- Sits inside the tubular frame of a microphone's head. It draws the frame down onto the neck and carries the capsules' bracket.
- Datum: lowest line of the frame's bore, at mid-length; heights go up. The bore is 47 mm across and horizontal.
- From below: two M3 screws, 6 mm either side of the middle along the bore, reaching 4.5 mm up. Between them a 5 mm hollow pin reaches 2.5 mm up, with three leads inside that carry on upward.
- On top: a flat-based bracket, 18 mm long, seated 5 mm up. Its two M2 screws stand 4 mm right and 4 mm forward, and diagonally opposite, and reach 4 mm down.
- Room: 17.6 mm between the edges of the mesh that lines the bore.
- Load: a 7.5 N hand push at the centre of the head, 23.5 mm up, and 60 g of capsules.
- Yearly need: 2,000.

This is a nut with a curved underside and a flat top. I mill it from free-cutting brass, which taps cleanly at M2 and M3.

The underside follows the 47 mm bore, so the screws pull on a full seat and do not bend the thin frame. The top is flat at 5 mm. That gives the M3 screws 4.5 mm of thread, nine turns, and the M2 screws their 4 mm without their tips standing out below, as the piece is about 4.5 mm thick there. At the long edges the piece is still 3.4 mm thick.

It is 17 mm wide, to pass between the mesh edges, and 18 mm long, to support the bracket over its full length. A 5.2 mm hole in the middle locates on the pin and passes the leads. Around it the tapped holes keep at least 1.9 mm of brass between one another. The curved seat runs out at both ends, so the cutter passes straight through.

The part in OpenSCAD (millimetres):

```openscad
// Saddle. The origin is the middle of its flat top, 5 mm above the brief's datum; z goes up.

$fn = 96;

FRAME_BORE = 47;
SADDLE_W = 17;
SADDLE_L = 18;
SADDLE_T = 5;
STIRRUP_SCREW = 4;
WIRE_HOLE = 5.2;
NECK_SCREWS = 12;
NECK_HOLES = [[0, -NECK_SCREWS / 2], [0, NECK_SCREWS / 2]];
STIRRUP_HOLES = [for (s = [-1, 1]) [s * STIRRUP_SCREW, s * STIRRUP_SCREW]];
eps = 1;

module bore() {
    translate([0, 0, FRAME_BORE / 2 - SADDLE_T])
        rotate([90, 0, 0])
            cylinder(d = FRAME_BORE, h = SADDLE_L + 2 * eps, center = true, $fn = 360);
}

module hole(d) {
    translate([0, 0, -SADDLE_T - eps])
        cylinder(d = d, h = SADDLE_T + 2 * eps);
}

difference() {
    intersection() {
        translate([-SADDLE_W / 2, -SADDLE_L / 2, -(SADDLE_T + 1)])
            cube([SADDLE_W, SADDLE_L, SADDLE_T + 1]);
        bore();
    }
    hole(WIRE_HOLE);
    for (p = NECK_HOLES) translate(p) hole(3);
    for (p = STIRRUP_HOLES) translate(p) hole(2);
}
```
